- A toy robot's driven arm: it carries half a coin tray and is lifted 49° by a cam behind its pivot.
- Datum: pivot axis. Positions on the arm, lying level: tray tab, 9 × 2.5 mm, 55 ahead, with a 1.2 mm lead over it; 2 mm link pin 19 ahead and 9 above; crank hub, 6 mm across, on the axis; crank screw, 2.3 mm, 10 ahead.
- Positions in the body: cam axis 27.75 behind and 7.8 above. The cam's hub radius is 7 mm and its finger sweeps 17.5 mm, pressing downward. A 10 mm round stop, 4.7 behind and 16.5 below, must halt the arm after 52°.
- At rest the arm points 5.5° below level.
- Worst load: 10 N down, 51.5 ahead, held by 31 N at the link pin, pulling up and rearward.
- 20,000 a year.

The tail decides this arm. It reaches 18.2 mm behind the pivot, far enough into the cam's sweep for the 49° lift, and still clears the cam's hub by about 3 mm at rest. The cam bears on its upper corner, rounded to 2.5 mm so that the finger slides off. The tail's underside lands on the stop.

I laser-cut the arm from 2.5 mm plywood. The forearm is 13.5 mm deep: ahead of the pin's lobe, 10 N × 26.5 mm bends it to 3.5 MPa.

A 6.1 mm seat wraps the crank's hub and opens only downward and to the rear. The link's pull presses the closed front of the seat against the hub. A 1.8 mm pilot takes the crank's screw.

The tray's slot is 9 × 2.7 mm, with a narrow notch above it that lets the lead out over the tab.

The part in FreeCAD (millimetres):

```python
"""Left arm."""

import math

import FreeCAD as App
import Part
from FreeCAD import Vector

T = 2.5  # three-ply basswood
SLOT_W = T + 0.2
TAB_L = 9
PILOT_D = 1.8
RUN_D = 2.3
ARM_L, ARM_H = 59.5, 13.5
LOBE, LOBE_R = (-19, 9), 6
FORK_W = 6.1
TAIL_L, TAIL_UNDER, TAIL_UNDER_R = 18.2, -3.1, 4.7
TAIL_TOP, TAIL_TOP_R = 7.2, 2.5
TAIL_HUMP = ((-11.5, ARM_H / 2), (-5.5, 9.2), (5.6, 9.2), (9, 5.4))
TAIL_THROAT = ((8.4, TAIL_UNDER), (3.2, 2.2))
TAIL_JAW, TAIL_JAW_R = 2, 1.5
WIRE_NOTCH_D, WIRE_NOTCH_Z = 2, 2.9
TRAY_Y = -55
CRANK_HOLES = (-10, -15)


def plate(start, *steps):
    """A closed outline, T thick. A step is a point for a line, or (via, end) for an arc."""
    edges = []
    here = Vector(*start, 0)
    for step in steps:
        if isinstance(step[0], tuple):
            via, end = (Vector(*p, 0) for p in step)
            edges.append(Part.Arc(here, via, end).toShape())
        else:
            end = Vector(*step, 0)
            edges.append(Part.LineSegment(here, end).toShape())
        here = end
    return Part.Face(Part.Wire(edges)).extrude(Vector(0, 0, T))


def fillet(shape, corners, radius):
    """Round the upright edges at the given corners."""
    mids = [Vector(x, y, T / 2) for x, y in corners]
    edges = [e for e in shape.Edges if any((e.CenterOfMass - m).Length < 1e-3 for m in mids)]
    return shape.makeFillet(radius, edges)


def forearm():
    """What both arms share, from the tip to the pivot."""
    h = ARM_H / 2
    x, y = LOBE
    body = plate((0, -h), (0, h), (x + LOBE_R, h), (x + LOBE_R, y),
                 ((x, y + LOBE_R), (x - LOBE_R, y)), (x - LOBE_R, h), (-ARM_L, h),
                 ((-ARM_L - h, 0), (-ARM_L, -h)), (0, -h))

    left, right = TRAY_Y - TAB_L / 2, TRAY_Y + TAB_L / 2
    s, n = SLOT_W / 2, WIRE_NOTCH_D / 2
    tray = plate((left, -s), (right, -s), (right, s), (TRAY_Y + n, s), (TRAY_Y + n, WIRE_NOTCH_Z),
                 ((TRAY_Y, WIRE_NOTCH_Z + n), (TRAY_Y - n, WIRE_NOTCH_Z)),  # the lead lies over the tray's tab
                 (TRAY_Y - n, s), (left, s), (left, -s))

    run = Part.makeCylinder(RUN_D / 2, T, Vector(x, y, 0))
    pilot = Part.makeCylinder(PILOT_D / 2, T, Vector(CRANK_HOLES[0], 0, 0))
    return body.cut(tray).cut(run).cut(pilot)


front = forearm()
crest, tip, under, jaw = (TAIL_L - TAIL_TOP_R, TAIL_TOP), (TAIL_L, TAIL_TOP - TAIL_TOP_R), (TAIL_L, TAIL_UNDER), (TAIL_JAW, -ARM_H / 2)
fork_r = FORK_W / 2

# the back of the tail runs level into the crest
dx, dy = crest[0] - TAIL_HUMP[-1][0], crest[1] - TAIL_HUMP[-1][1]
back_r = (dx**2 + dy**2) / (2 * dy)
half = math.asin(dx / back_r) / 2
back_mid = (crest[0] - back_r * math.sin(half), crest[1] - back_r * (1 - math.cos(half)))
crest_mid = (crest[0] + TAIL_TOP_R * math.sqrt(0.5), tip[1] + TAIL_TOP_R * math.sqrt(0.5))

tail = plate(tip, under, *TAIL_THROAT, (0, 0), (TAIL_JAW, -fork_r), jaw, (0, -ARM_H / 2),
             (0, 0.5 - fork_r), (-fork_r, 0), *TAIL_HUMP,
             (back_mid, crest),
             (crest_mid, tip))  # the cam bears here
tail = fillet(tail, TAIL_HUMP[1:3], 3)
for corner, radius in ((under, TAIL_UNDER_R), (jaw, TAIL_JAW_R)):
    tail = fillet(tail, [corner], radius)

# the fork's round seat meets the straight upper lip where the line from its top to the throat leaves the circle
throat = TAIL_THROAT[1]
drop = fork_r - throat[1]
k = 2 * fork_r * drop / (throat[0]**2 + drop**2)
lip = (k * throat[0], fork_r - k * drop)
fork = plate((0, -fork_r), (2 * TAIL_JAW, -fork_r), throat, lip,
             ((-fork_r, 0), (0, -fork_r)))  # sits on the crank's hub

arm = front.fuse(tail).removeSplitter()
result = arm.cut(fork).removeSplitter()
Part.show(result)
```
